An air service unit of 2.2 kg and a 5 l reservoir of 3.6 kg are mounted and piped on the bench, then slid as one into a machine's stand from the front; this part carries them, one for each of twelve machines a year. It runs between two upright guides 682 mm apart and rests on their 47 mm wide ledges, where M5 screws go down into the stand at ±305 across and ±545 along from its centre, and a plate at the rear limits it to 595 from the centre. Measured right and rearward from the same centre, the service unit's feet take M4 screws at 200, -335 and 200, -125, and the reservoir's at -155, -230 and 55, -230.

The tray is loaded hardest when it is carried, not in the stand. With its equipment it weighs about 31 kg. Held by its ends, a flat 4 mm sheet would sag about 8 mm and strain the piping. With both long edges folded up 24 mm it sags about 1 mm.

It is 680 mm wide, which leaves 1 mm to each guide, and 1140 mm long, so it covers the screws at both ends and stops 25 mm short of the plate behind.

The 4 mm thickness lets the M4 threads be cut in the sheet itself, with more than five turns each. Units can then be changed from above, where a nut underneath would be out of reach. Four 5.5 mm holes take the screws into the stand.

Galvanised sheet is laser cut and folded, and needs no paint that would fill the threads.

The model, in build123d:

```python
"""Air tray."""

import math
from dataclasses import dataclass
from build123d import *

REAR = (0, 1, 0)
UP = (0, 0, 1)
ON_BASE = (Align.CENTER, Align.CENTER, Align.MIN)
HANGING = (Align.CENTER, Align.CENTER, Align.MAX)
LEG_Y = 505
FRAME_Z = (100, 526)
TUBE = 100
TUBE_Y = LEG_Y + 40
SHEET = 2
RUNNER_T = 3
TRAY_X, TRAY_W, TRAY_L, TRAY_Z = 350, 680, 1140, FRAME_Z[0] + TUBE + RUNNER_T
TRAY_RIM = 24
PLATE_T = 4  # the sheet, which is tapped M4
METRIC = {3: (0.5, 3.4, 5.5, 6.5, 2.5), 4: (0.7, 4.5, 7, 8, 3), 5: (0.8, 5.5, 8.5, 10, 4), 6: (1, 6.6, 10, 11, 5),
          8: (1.25, 9, 13, 15, 6), 10: (1.5, 11, 16, 18, 8), 12: (1.75, 13.5, 18, 20, 10), 16: (2, 18, 24, 28, 14), 30: (3.5, 33, 45, 48, 22)}
POINT = 0.5 / math.tan(math.radians(59))


def about(size, middle=0):
    return middle - size / 2, middle + size / 2


def facing(point, way, y_way=None):
    """A place whose z points along way."""
    y_way = y_way or (REAR if way[2] else UP)
    return Plane(point, x_dir=Vector(y_way).cross(Vector(way)), z_dir=way).location


def grid(xs, ys, zs, way, y_way=None):
    return [facing((x, y, z), way, y_way) for x in xs for y in ys for z in zs]


def on(frames, places):
    """Each of the places in each of the frames."""
    frames, places = ([v] if isinstance(v, Location) else v for v in (frames, places))
    return [frame * place for frame in frames for place in places]


def within(place):
    """Lets the piece that stands at this place be built from its module's sizes."""
    return Locations(place.inverse())


def bore(places, d, depth):
    with Locations(*places):
        Cylinder(d / 2, depth, align=HANGING, mode=Mode.SUBTRACT)


def drill(places, d, depth):
    """A blind hole that ends in the drill's point."""
    section = Face(Wire.make_polygon([(0, 0, 0), (d / 2, 0, 0), (d / 2, 0, -depth), (0, 0, -depth - POINT * d)]))
    with Locations(*places):
        add(Solid.revolve(section, 360, Axis.Z), mode=Mode.SUBTRACT)


def core(d, pitch=None):
    """The tapping drill."""
    return math.ceil(round(10 * (d - (pitch or METRIC[d][0])), 3)) / 10


def run_on(d, depth):
    return depth + math.ceil(2 * METRIC[d][0])


def tap(places, d, depth, drilled=None, pitch=None):
    """A blind thread, with the core drill run on past it."""
    bore(places, d, depth)
    drill(places, core(d, pitch), drilled or run_on(d, depth))


def fold(edge, outward, length, leg, t=SHEET):
    """A flange folded toward +z at an edge of a sheet that lies on z = 0; the inner radius is one thickness."""
    with BuildSketch(Plane.YZ.offset(-length / 2), mode=Mode.PRIVATE) as section:
        with Locations((-2 * t, 2 * t)):
            Circle(2 * t)
            Circle(t, mode=Mode.SUBTRACT)
        Rectangle(2 * t, 2 * t, align=(Align.MAX, Align.MIN), mode=Mode.INTERSECT)
        with Locations((0, 2 * t)):
            Rectangle(t, leg - 2 * t, align=(Align.MAX, Align.MIN))
    with Locations(facing((*edge, 0), UP, outward)):
        add(Solid.extrude(section.sketch.face(), (length, 0, 0)))


@dataclass
class Screws:
    """One screwed joint. Places lie in the joint's face and point to the heads; grip is what lies under a head."""
    d: int
    length: int
    grip: float
    places: list
    standard: str = "ISO4762"

    def clear(self, frames=Location(), sunk=0):
        """The holes in the piece under the heads."""
        bore(on(frames, self.seats), METRIC[self.d][1], self.grip)
        if sunk:
            bore(on(on(frames, self.seats), Pos(0, 0, sunk)), METRIC[self.d][3], sunk)

    def countersink(self):
        """The holes under heads to ISO 10642."""
        with Locations(*self.seats):
            CounterSinkHole(METRIC[self.d][1] / 2, 1.12 * self.d, counter_sink_angle=90)

    def thread(self, frames=Location(), through=0):
        """The holes in the piece that takes the threads."""
        if through:
            bore(on(frames, self.places), self.d, through)
        else:
            tap(on(frames, self.places), self.d, math.ceil(self.length - self.grip + 1.5 * METRIC[self.d][0]))

    @property
    def seats(self):
        return on(self.places, Pos(0, 0, self.grip))


AIR_TRAY_AT = Pos(-TRAY_X, 0, TRAY_Z)
UNIT_Z = TRAY_Z + PLATE_T
AIR_UNIT_AT, RESERVOIR_AT = Pos(-150, -230, UNIT_Z), Pos(-400, -230, UNIT_Z)
RESERVOIR_FEET_AT = RESERVOIR_AT * Rot(0, 0, 90)
TRAY_SCREWS = Screws(5, 16, PLATE_T + RUNNER_T, grid(about(610), about(2 * TUBE_Y), [-RUNNER_T], UP), "ISO7380")
UNIT_SCREWS = Screws(4, 8, 3, grid([0], about(210), [0], UP))


def tray():
    """A mounting plate that is equipped on the bench and screwed down at both ends."""
    with BuildPart() as part:
        Box(TRAY_W - 4 * PLATE_T, TRAY_L, PLATE_T, align=ON_BASE)
        for s in (-1, 1):
            fold((s * TRAY_W / 2, 0), (s, 0, 0), TRAY_L, TRAY_RIM, PLATE_T)
        TRAY_SCREWS.clear()
    return part.part


with BuildPart() as part:
    add(tray())
    with within(AIR_TRAY_AT):
        UNIT_SCREWS.thread([AIR_UNIT_AT, RESERVOIR_FEET_AT], through=PLATE_T)

result = part.part
```
